The lower plate of a trolley that runs inside a beam. A rotary reducer hangs from it and carries gripper and load. Positions are from the reducer's axis, x outward along the beam.
- Reducer: body 115 mm, entering from below; flange 147 mm, with twelve M5 x 25 screws on a 132 mm circle and 11 mm of flange under their heads.
- Two side cheeks stand on top, 15 mm thick, from x = -220 to 30, with inner faces at y = ±77. Their lower edges have M6 threads at x = -195, -125, -55 and 15.
- Two motor posts stand at x = -170, y = ±22, each on an M8 screw from below. They must shift by 6 mm along x to tension a belt.
- A sheet tab closes each end, on M5 screws at y = ±42.
- The beam is 208 mm wide inside.
- Load: 125 kg hanging, 360 N m of twist, and 360 N m of tilt when the machine brakes.

The reducer's 115 mm bore takes most of the width away, so what is left beside it has to be stiff. I use 20 mm S235, laser-cut to 295 x 184 mm. Bore and threads are then cut in one set-up, so the screw circle is true to the bore.

The width matches the cheeks' outer faces and clears the beam by 12 mm a side. At the front the plate runs to x = 75, just past the reducer's flange. The M5 screws reach 14 mm into the plate.

Eight M6 screws enter the cheeks from below, so the load pulls along them and not across. Their heads lie 0.5 mm deep in counterbores. The posts stand over slots 9 mm wide with 6 mm of travel, and the belt is tensioned from below. Each end edge has two M5 threads for its tab.

The part in build123d (millimetres):

```python
"""Trolley deck."""

import math
from build123d import *

PITCH = {4: 0.7, 5: 0.8, 6: 1, 8: 1.25, 10: 1.5, 12: 1.75, 16: 2, 20: 1.5, 25: 1.5}  # ISO 261: coarse to 16, fine above
CLEAR = {4: 4.5, 5: 5.5, 6: 6.6, 8: 9, 10: 11, 12: 13.5, 16: 17.5}  # ISO 273, medium
SINK = {5: 10, 6: 11, 8: 15, 10: 18, 12: 20}  # counterbores for ISO 4762
LEAD_IN = 0.5
UP = (0, 0, 1)
DOWN = (0, 0, -1)
FORE = (1, 0, 0)
AFT = (-1, 0, 0)
HIGH = (Align.CENTER, Align.CENTER, Align.MAX)


def grid(xs, ys):
    return [(x, y) for x in xs for y in ys]


def both(size, middle=0):
    return (middle - size, middle + size)


def ring(diameter, count, start=0, middle=(0, 0)):
    turns = [math.radians(start + 360 * k / count) for k in range(count)]
    return [(middle[0] + diameter / 2 * math.cos(a), middle[1] + diameter / 2 * math.sin(a)) for a in turns]


def level(points, z):
    return [(x, y, z) for x, y in points]


TENSION = 6
TROLLEY_REAR = -220
TROLLEY_HALF = 77
TROLLEY_SINK = 6.5
DECK_T = 20
DECK_FRONT = 75
CHEEK_T = 15
TROLLEY_SIDE = TROLLEY_HALF + CHEEK_T
CHEEK_SCREW_XS = (-195, -125, -55, 15)
TAB_SCREW_YS = both(42)
CHEEK_SCREWS = grid(CHEEK_SCREW_XS, both(TROLLEY_HALF + CHEEK_T / 2))
WRIST_CENTRES = 115
WRIST_POSTS = grid([-55], both(22))
WAVE_BODY = 115
WAVE_SCREWS = ring(132, 12)


def pose(point, z=UP, x=None):
    return Plane(origin=point, x_dir=x, z_dir=z).location


def drill(points, diameter, depth, face=UP):
    """Holes from points on a face that looks the given way."""
    with Locations(*[pose(p, face) for p in points]):
        Cylinder(diameter / 2, depth, align=HIGH, mode=Mode.SUBTRACT)


def tap(points, size, depth, face=UP):
    """Blind tapped holes: the thread, and the tap drill three pitches deeper."""
    drill(points, size, depth, face)
    drill(points, round(size - PITCH[size] + 0.01, 1), depth + 3 * PITCH[size], face)


def seat(points, diameter, depth, face=UP):
    """Bores that centre something, with a lead-in."""
    drill(points, diameter, depth, face)
    with Locations(*[pose(p, face) for p in points]):
        Cone(diameter / 2, diameter / 2 + LEAD_IN, LEAD_IN, align=HIGH, mode=Mode.SUBTRACT)


def counterbore(points, size, sink, depth, face=UP):
    drill(points, CLEAR[size], depth, face)
    drill(points, SINK[size], sink, face)


def patch(x0, x1, y0, y1, mode=Mode.ADD):
    """A rectangle of the current sketch, between its edges."""
    with Locations(((x0 + x1) / 2, (y0 + y1) / 2)):
        Rectangle(abs(x1 - x0), abs(y1 - y0), mode=mode)


WRIST_POST_SCREWS = [(x - WRIST_CENTRES, y) for x, y in WRIST_POSTS]

with BuildPart() as deck:
    with BuildSketch():
        patch(TROLLEY_REAR, DECK_FRONT, -TROLLEY_SIDE, TROLLEY_SIDE)
        with Locations(*WRIST_POST_SCREWS):  # slots, to tension the wrist belt from below
            SlotCenterToCenter(TENSION, CLEAR[8], mode=Mode.SUBTRACT)
    extrude(amount=DECK_T)
    seat([(0, 0, 0)], WAVE_BODY, DECK_T, DOWN)
    drill(level(WAVE_SCREWS, DECK_T), 5, DECK_T)
    counterbore(level(CHEEK_SCREWS, 0), 6, TROLLEY_SINK, DECK_T, DOWN)
    for x, face in ((TROLLEY_REAR, AFT), (DECK_FRONT, FORE)):
        tap([(x, y, DECK_T / 2) for y in TAB_SCREW_YS], 5, 10, face)

result = deck.part
```
